Holds a vacuum pump's filters against the cylinder's flat side. Coordinates (right, up) in mm start at the lower left cylinder screw, seen from the front.

- Seven M8 screws: (0,0) (139,0) (0,52) (71,52) (139,52) (71,120) (139,120).
- Cylinder inlets 33 x 61 at (34,94) (106,94); outlets 33 x 15 at (40,2.5) (100,2.5).
- Two inlet cartridges, 68 across; one exhaust cartridge, 54; all 82 long, 39 bore, soft ends.
- Pipe block on top, at height 138: 32 mm passage at 149, 22 ahead of the cylinder-side face; M5 screws at −13, 51.5, 116 (9 ahead) and 180.5 (18 ahead).
- Exhaust pipe G1, rearward, at (60,−36).
- Front covers: M6 studs (0,27) (173,27) (0,116.5) (173,116.5); M6 screws (3.5,−26) (136.5,−26).

Inlet 0.9 bar below the room, exhaust 0.1 above. Ground at −80; the fan housing's wall is on the left, at −24. Keep it light; 3,000 yearly.

Inlet and exhaust must never mix, so the box has two closed rooms, each with its own rim. The space between them stays open to the air.

At this volume a die pays, and aluminium keeps the part light. Outer walls are about 4 to 6 mm, the back 5.5 mm, with 1° of draft toward the back. The draft thickens the walls between the rooms from 5.5 mm at the front to 8.3 mm at the back. The joints, holes, threads and O-ring grooves are machined.

The box is 84 mm deep. A cartridge on the back wall then stands 3.5 mm proud of the front, where a cover can press it home. Each sits on a spigot 16 mm high that grips its bore by 0.3 mm at the tip and, with the draft, by 0.8 mm at the bead, which sinks into the soft end. Inlet air leaves through the spigots, straight into the cylinder's ports.

Grooves 3 x 1.95 mm squeeze a 2.5 mm O-ring by 22% when the covers meet metal. Ribs under the top take the block's screws, and bosses 19 mm high take the studs. A boss behind the exhaust spigot gives the G1 thread its length.

The model, in FreeCAD:

```python
"""Filter housing.

X runs right and Y up, with the lower left cylinder screw at (24, 80); Z runs forward from the covers' joint.
FRONT_Y, BACK_Y, BLOCK_Y and the depths in BLOCK_SCREWS, DOWNCOMER and DIMPLE run rearward instead, with that joint at -142.
"""

import math
import FreeCAD as App
import Part
from FreeCAD import Vector

DRAFT = 1
PITCH = {4: 0.7, 5: 0.8, 6: 1, 8: 1.25, 10: 1.5, 12: 1.75}
G1 = 33.25
G1_CORE = 30.75
OUTLETS_X = [(46, 82), (106, 142)]
OUTLET_Z = (75, 90)
PORT_Z = (68, 214)
PORT_SCREWS = [(24, 80), (163, 80), (24, 132), (95, 132), (163, 132), (95, 200), (163, 200)]
FRONT_Y, BACK_Y, LEFT, RIGHT, LOW_RIGHT = -142, -58, 0.5, 220.5, 215
BOTTOM, BAND_Z, TOP, PAD_Z = 9, 72, 220, 218
WALL, BACK_WALL, RIM, ROOM_R = 4.5, 5.5, 5.5, 4.5
INLET_FLOOR, LID_X, LID_Z = 117, (33.5, 154.5), (BOTTOM, 99)  # the outsides of the two rooms
CORD_GROOVE_W = 3
CORD_GROOVE = 1.95
EAR_W = 12
EAR_Z = 54
LOWER_THREAD = 18
LOWER_SCREWS = [(LID_X[0] - EAR_W / 2, EAR_Z), (LID_X[1] + EAR_W / 2, EAR_Z)]
STUDS = [(x, z) for x in (24, 197) for z in (107, 196.5)]
BOSS_H = 19
CARTRIDGES = [(58, 160), (130, 160)]
SEPARATOR = (84, 44)
SPIGOT_D = 39
SPIGOT_GRIP = 0.3
SPIGOT_H = 16
BEAD_D = 44
BEAD_H = 2
PASSAGE_D = 32
EXHAUST_D, EXHAUST_H, EXHAUST_TAP = 43, 8, 18
DIMPLE, DIMPLE_D, DIMPLE_DEPTH = (-110.5, 48), 12, 0.8
BLOCK_Y = -107
BLOCK_SCREWS = [(11, -67), (75.5, -67), (140, -67), (204.5, -76)]
DOWNCOMER = (173, -80)


def slope(angle):
    return math.tan(math.radians(angle))


def level(points, z, way=1):
    """Places at height z that look up, or down."""
    return [(Vector(x, y, z), Vector(0, 0, way)) for x, y in points]


def rect(xs, ys, r=0):
    """Corners (x, y, radius), counterclockwise."""
    return [(xs[0], ys[0], r), (xs[1], ys[0], r), (xs[1], ys[1], r), (xs[0], ys[1], r)]


def drafted(corners, z0, z1, r=0, angle=DRAFT):
    """The outline at z0, narrowing on its way to z1, where its edge has the radius r."""
    inset = abs(z1 - z0) * slope(angle)
    rise = Vector(0, 0, z1 - z0)
    points = [Vector(x, y, z0) for x, y, _ in corners]
    faces, slants = [], []
    for i, (_, _, radius) in enumerate(corners):
        before = (points[i] - points[i - 1]).normalize()
        after = (points[(i + 1) % len(points)] - points[i]).normalize()
        normals = [Vector(-way.y, way.x, 0) for way in (before, after)]  # these point inward
        miter = (normals[0] + normals[1]) * (1 / (1 + normals[0].dot(normals[1])))
        if radius:
            turn = math.degrees(math.atan2(before.cross(after).z, before.dot(after)))
            bend = math.copysign(radius, turn)
            center = points[i] + miter * bend
            first, last = [(center - n * bend, center - n * (bend - inset) + rise) for n in normals]
            faces.append(Part.makeLine(*first).revolve(center, Vector(0, 0, turn), abs(turn)))
        else:
            first = last = (points[i], points[i] + miter * inset + rise)
        slants.append((first, last))
    for i, (start, _) in enumerate(slants):
        a, b = slants[i - 1][1], start
        faces.append(Part.Face(Part.makePolygon([a[0], b[0], b[1], a[1], a[0]])))
    caps = []
    for z in (z0, z1):
        edges = [e for face in faces for e in face.Edges if abs(e.CenterOfMass.z - z) < 0.001]
        caps.append(Part.Face(Part.Wire(Part.sortEdges(edges)[0])))
    body = Part.makeSolid(Part.makeShell(faces + caps))
    if r:
        body = body.makeFillet(r, [e for e in body.Edges if abs(e.CenterOfMass.z - z1) < 0.001])
    return body


def bosses(points, d, z0, z1, angle=DRAFT):
    """Round bosses, d across at z1, that widen toward their roots at z0."""
    h = abs(z1 - z0)
    return [Part.makeCone(d / 2 + h * slope(angle), d / 2, h, point, way) for point, way in level(points, z0, z1 - z0)]


def drill(places, d, depth):
    return [Part.makeCylinder(d / 2, depth, point, way * -1) for point, way in places]


def tap(places, m, depth):
    """A blind thread, drilled three pitches deeper."""
    return drill(places, m, depth) + drill(places, tap_drill(m), depth + 3 * PITCH[m])


def tap_drill(m):
    return round(m - PITCH[m] + 0.01, 1)


def rings(part, z):
    """The full circles at height z."""
    return [e for e in part.Edges if len(e.Vertexes) == 1 and abs(e.CenterOfMass.z - z) < 0.01]


DEPTH = BACK_Y - FRONT_Y
INSIDE, BACK_STOCK = BACK_WALL - DEPTH, 0.5
INLET_ROOM = (LEFT + RIM, RIGHT - RIM), (INLET_FLOOR + RIM, TOP - RIM)
EXHAUST_ROOM = (LID_X[0] + RIM, LID_X[1] - RIM), (LID_Z[0] + RIM, LID_Z[1] - RIM)
EARS = (LOWER_SCREWS[0][0] - EAR_W / 2, LOWER_SCREWS[1][0] + EAR_W / 2), (EAR_Z - EAR_W / 2, EAR_Z + EAR_W / 2)
TOP_PINS = BLOCK_SCREWS + [(BLOCK_SCREWS[-1][0], BACK_Y - 9)]  # the last one only cores out its rib
DIMPLE_AT = Vector(LOW_RIGHT, DIMPLE[1], FRONT_Y - DIMPLE[0])


def round_room(room, by):
    """A room's outline, grown."""
    return rect(*[(low - by, high + by) for low, high in room], ROOM_R + by)


def housing_rooms():
    """The inlet room and the exhaust room have rims of their own; the room between them is open to the air"""
    left, right, low = LEFT + WALL, LOW_RIGHT - WALL, BOTTOM + WALL
    (ear_left, ear_right), (ear_low, ear_high) = EARS
    spare = [
        (left, low, 3),
        (LID_X[0], low, 3),
        (LID_X[0], ear_low, 3),
        (ear_left, ear_low, 3),
        (ear_left, ear_high, 3),
        (LID_X[0], ear_high, 3),
        (LID_X[0], LID_Z[1], ROOM_R + RIM),
        (LID_X[1], LID_Z[1], ROOM_R + RIM),
        (LID_X[1], ear_high, 3),
        (ear_right, ear_high, 3),
        (ear_right, ear_low, 3),
        (LID_X[1], ear_low, 3),
        (LID_X[1], low, 3),
        (right, low, 3),
        (right, BAND_Z - 1, 3),
        (RIGHT - WALL, BAND_Z + 3, 3),
        (RIGHT - WALL, INLET_FLOOR, 3),
        (left, INLET_FLOOR, 3),
    ]
    return [rect(*INLET_ROOM, ROOM_R), rect(*EXHAUST_ROOM, ROOM_R), spare]


def housing_outline():
    return [
        (LEFT, BOTTOM, 3),
        (LOW_RIGHT, BOTTOM, 3),
        (LOW_RIGHT, BAND_Z - 3, 0),
        (RIGHT, BAND_Z + 1, 0),
        (RIGHT, TOP, 5),
        (LEFT, TOP, 3),
    ]


def filter_housing_casting(stock=BACK_STOCK):
    casting = drafted(housing_outline(), stock, -DEPTH - stock)
    casting = casting.cut([drafted(room, stock, INSIDE, 1) for room in housing_rooms()])
    casting = casting.fuse(bosses(STUDS, 12, INSIDE - 1, INSIDE + BOSS_H, 1.5))
    casting = casting.fuse(bosses(CARTRIDGES + [SEPARATOR], BEAD_D, INSIDE - 1, INSIDE + BEAD_H, 10))  # beads that sink into the soft end caps
    casting = casting.fuse(bosses(CARTRIDGES + [SEPARATOR], SPIGOT_D + SPIGOT_GRIP, INSIDE - 1, INSIDE + SPIGOT_H))
    casting = casting.makeChamfer(1, rings(casting, INSIDE + SPIGOT_H))
    casting = casting.makeFillet(0.6, rings(casting, INSIDE))
    casting = casting.cut(bosses(STUDS, 3.6, INSIDE + BOSS_H, INSIDE + 3, 1.5))
    casting = casting.cut(bosses(LOWER_SCREWS, 3.8, stock, -LOWER_THREAD, 1.5))
    casting = casting.cut(bosses(LOWER_SCREWS, 8, -DEPTH - stock, -LOWER_THREAD, 1))  # cores out the columns from behind
    for x, y in BLOCK_SCREWS:
        low = PAD_Z - 19.5 if x > STUDS[-1][0] else PAD_Z - 17  # the last rib runs into a stud's boss
        casting = casting.fuse(drafted(rect((x - 5 if x > 20 else LEFT + 3, x + 5), (low, PAD_Z), 3), INSIDE - 1, FRONT_Y - y + 5, angle=1.5))
    casting = casting.cut([Part.makeCone(1.95, 1.6, 14, Vector(x, TOP, FRONT_Y - y), Vector(0, -1, 0)) for x, y in TOP_PINS])
    casting = casting.fuse(bosses([SEPARATOR], EXHAUST_D, 1 - DEPTH, -DEPTH - EXHAUST_H - stock, 3))
    casting = casting.cut(bosses(CARTRIDGES, PASSAGE_D - 1, -DEPTH - stock, INSIDE + SPIGOT_H, 2))
    casting = casting.cut(bosses([SEPARATOR], G1_CORE - 3, -DEPTH - EXHAUST_H - stock, INSIDE + SPIGOT_H, 2))
    casting = casting.cut([drafted(rect(xs, OUTLET_Z, 4), -DEPTH - stock, INSIDE + 0.5, angle=3) for xs in OUTLETS_X])
    dimple = DIMPLE_AT + Vector((FRONT_Y - DIMPLE[0] - stock) * slope(DRAFT) - DIMPLE_DEPTH, 0, 0)
    return casting.cut(Part.makeCone(DIMPLE_D / 2 - 0.2, DIMPLE_D / 2 + 0.3, 2, dimple, Vector(1, 0, 0)))


housing = filter_housing_casting()
housing = housing.cut(Part.makeBox(2 * RIGHT, 2 * TOP, 2 * BACK_STOCK))
for room in (INLET_ROOM, EXHAUST_ROOM):  # grooves for the O-rings
    outer = drafted(round_room(room, (RIM + CORD_GROOVE_W) / 2), 0, -CORD_GROOVE, angle=0)
    inner = drafted(round_room(room, (RIM - CORD_GROOVE_W) / 2), 0, -CORD_GROOVE, angle=0)
    housing = housing.cut(outer.cut(inner))
# port face
housing = housing.cut(Part.makeBox(2 * RIGHT, TOP, 2, Vector(0, PORT_Z[0] - 1, -DEPTH - 2)))
# pad for the block
housing = housing.cut(Part.makeBox(2 * RIGHT, 5, DEPTH, Vector(0, PAD_Z, FRONT_Y - BLOCK_Y + 1 - DEPTH)))
housing = housing.cut(tap(level(STUDS, INSIDE + BOSS_H), 6, 15))
housing = housing.cut(drill(level(LOWER_SCREWS, 0), 6, LOWER_THREAD))
housing = housing.cut(drill(level(PORT_SCREWS, -DEPTH, -1), 9, BACK_WALL))
exhaust = level([SEPARATOR], -DEPTH - EXHAUST_H, -1)
housing = housing.cut(drill(level([SEPARATOR], -DEPTH - EXHAUST_H), EXHAUST_D + 4, 1))
housing = housing.cut(drill(exhaust, G1_CORE, EXHAUST_H + BACK_WALL + SPIGOT_H))
housing = housing.cut(drill(exhaust, G1, EXHAUST_TAP))  # ISO 228 G1
housing = housing.cut(tap([(Vector(x, PAD_Z, FRONT_Y - y), Vector(0, 1, 0)) for x, y in BLOCK_SCREWS], 5, 12))
housing = housing.cut(drill([(Vector(DOWNCOMER[0], PAD_Z, FRONT_Y - DOWNCOMER[1]), Vector(0, 1, 0))], PASSAGE_D, 7))

result = housing.removeSplitter()
Part.show(result)
```
